This bracket holds the lifting gear of a cart's tow pin to a bulkhead; 250 a year. Coordinates: x right from the pin's axis, y ahead of the bulkhead, z above the floor. The pin stands at y = 44, and its collar, 76 across, travels between z = 118 and 178. A guide 50 wide is on the bulkhead from z = 178 up. M6 threads in the bulkhead: x ±30, z 165; x ±18, z 92. The crank motor's face is at x = −64, axis y 56, z 161.6, with a 22 pilot and four M4 on a 35 circle. Beside it go M6 stops at y 76, z 139.6 and y 71.9, z 186.7, and M5 sensors at y 60.5, z 136 and y 56, z 187.6. Right of the collar, M12 sensors point at the pin's axis at z 123 and 173. Under the pin, a spring rod with an M6 screw stands at z = 45 and takes 85 N. The motor gives 10 N m at most.

Everything here must keep its place relative to the pin, so one piece of 3 mm S235 carries it all, laser-cut in one go and then bent into three legs. The collar comes within 6 mm of the bulkhead, and the back sheet leaves half of that free.

The left leg takes motor, stops and crank sensors. The motor's torque acts in the plane of that leg, where sheet is stiff. The right leg holds the two pin sensors, 10 mm clear of the collar, with a 10 mm hole between them for a driver to reach one of the motor's screws.

The third leg is a foot 40 mm wide under the pin. The spring's 85 N on a 41 mm lever gives 3.5 N m, and 3,500 / (40 × 3² / 6) = 58 MPa. The back is notched 52 mm wide from z = 176 up, so the guide sits directly on the bulkhead.

The part in CadQuery (millimetres):

```python
"""Pin bracket."""

import math
import cadquery as cq

COVER_T = 3
CLEAR = {3: 3.4, 4: 4.5, 5: 5.5, 6: 6.6, 8: 9, 10: 11, 12: 12.5}
PIN_BULKHEAD_Y = 941
PIN_Y = 985
STROKE = 50
COLLAR_T = 10
COLLAR_TOP = 128
GUIDE = (50, 70, 84)
GUIDE_Z = COLLAR_TOP + STROKE
SPRING_Z = 45
THROW = 26
ROLLER_D = 16
CRANK_HUB_R = 12
CRANK_END_R = 7.5
OVER_CENTRE = 10
CRANK_STOP_REACH = 22
BUFFER_D = 16
CRANK_SENSOR = (5, 30)
PIN_DIP = THROW * (1 - math.cos(math.radians(OVER_CENTRE)))
CRANK_Y = PIN_Y + 12
CRANK_Z = COLLAR_TOP + ROLLER_D / 2 + THROW - PIN_DIP
PIN_MOTOR_X = -64
PIN_MOTOR_PILOT = 22
PIN_MOTOR_PCD = 35
SWITCH_X = 48
SWITCH_Z = [COLLAR_TOP - COLLAR_T / 2 + up for up in (0, STROKE)]
PIN_BRACKET_SCREWS = [(-30, 165), (30, 165), (-18, 92), (18, 92)]


def polar(radius, angle, centre=(0, 0)):
    return centre[0] + radius * math.cos(math.radians(angle)), centre[1] + radius * math.sin(math.radians(angle))


def circle_of(diameter, count, start=0, centre=(0, 0)):
    return [polar(diameter / 2, start + 360 * k / count, centre) for k in range(count)]


def shifted(spots, by):
    return [(x + by[0], y + by[1]) for x, y in spots]


PIN_MOTOR_SCREWS = circle_of(PIN_MOTOR_PCD, 4, 45)
CRANK_LEAN = math.degrees(math.acos((CRANK_HUB_R - CRANK_END_R) / THROW))  # between the crank's arm and the normal of a flank
CRANK_ENDS = (OVER_CENTRE - 90, 90)
CRANK_STOPS = [polar(CRANK_STOP_REACH, arm + side * (CRANK_LEAN - 90), polar(CRANK_HUB_R + BUFFER_D / 2, arm + side * CRANK_LEAN, (CRANK_Y, CRANK_Z)))
               for arm, side in zip(CRANK_ENDS, (1, -1))]
CRANK_SENSORS = [polar(THROW, arm, (CRANK_Y, CRANK_Z)) for arm in CRANK_ENDS]

t, left, right = COVER_T, PIN_MOTOR_X, SWITCH_X + COVER_T
z0, z1, foot, notch = SWITCH_Z[0] - 16, SWITCH_Z[1] + 25, SPRING_Z - COVER_T, GUIDE[0] / 2 + 1
pin, crank = PIN_Y - PIN_BULKHEAD_Y, (CRANK_Y - PIN_BULKHEAD_Y, CRANK_Z)

# Bent sheet: back with a motor cheek on the left and a switch cheek on the right
cheeks = (
    cq.Workplane("XY", origin=(0, 0, z0))
    .moveTo(left, crank[0] + 32)
    .vLineTo(2 * t)
    .tangentArcPoint((2 * t, -2 * t))
    .hLineTo(right - 2 * t)
    .tangentArcPoint((2 * t, 2 * t))
    .vLineTo(pin + 16)
    .hLineTo(right - t)
    .vLineTo(2 * t)
    .tangentArcPoint((-t, -t))
    .hLineTo(left + 2 * t)
    .tangentArcPoint((-t, t))
    .vLineTo(crank[0] + 32)
    .close()
    .extrude(z1 - z0)
)

# Tapered web down to the foot
web = (
    cq.Workplane("XZ")
    .polyline([(20, foot + 20), (40, z0), (-40, z0), (-20, foot + 20)])
    .close()
    .extrude(-t)
)

# Foot, bent forward under the spring
shelf = (
    cq.Workplane("YZ", origin=(-20, 0, 0))
    .moveTo(0, foot + 20)
    .vLineTo(foot + 2 * t)
    .tangentArcPoint((2 * t, -2 * t))
    .hLineTo(pin + 18)
    .vLineTo(foot + t)
    .hLineTo(2 * t)
    .tangentArcPoint((-t, t))
    .vLineTo(foot + 20)
    .close()
    .extrude(40)
)

# Notch around the guide
guide_notch = (
    cq.Workplane("XY", origin=(0, 0, GUIDE_Z - 2))
    .box(2 * notch, t, z1 + 5 - (GUIDE_Z - 2), centered=(True, False, False))
    .edges("|Y")
    .fillet(2)
)

part = cheeks.union(web).union(shelf).cut(guide_notch)

# Screws in the back
part = (
    part.copyWorkplane(cq.Workplane("XZ"))
    .pushPoints(PIN_BRACKET_SCREWS)
    .circle(CLEAR[6] / 2)
    .cutBlind(-t)
)

# Motor, crank stops and sensors in the left cheek
part = (
    part.copyWorkplane(cq.Workplane("YZ", origin=(left, 0, 0)))
    .pushPoints([crank])
    .circle((PIN_MOTOR_PILOT + 0.3) / 2)
    .cutBlind(t)
    .pushPoints(shifted(PIN_MOTOR_SCREWS, crank))
    .circle(CLEAR[4] / 2)
    .cutBlind(t)
    .pushPoints(shifted(CRANK_STOPS, (-PIN_BULKHEAD_Y, 0)))
    .circle(CLEAR[6] / 2)
    .cutBlind(t)
    .pushPoints(shifted(CRANK_SENSORS, (-PIN_BULKHEAD_Y, 0)))
    .circle((CRANK_SENSOR[0] + 0.2) / 2)
    .cutBlind(t)
)

# Switches in the right cheek
part = (
    part.copyWorkplane(cq.Workplane("YZ", origin=(right, 0, 0)))
    .pushPoints([(pin, z) for z in SWITCH_Z])
    .circle(CLEAR[12] / 2)
    .cutBlind(-t)
    .pushPoints([(pin, sum(SWITCH_Z) / 2)])
    .circle(10 / 2)
    .cutBlind(-t)  # lets a driver through to the motor's screws
)

# Pin in the foot
part = (
    part.copyWorkplane(cq.Workplane("XY", origin=(0, 0, SPRING_Z)))
    .pushPoints([(0, pin)])
    .circle(7.5 / 2)
    .cutBlind(-t)
)

result = part
```
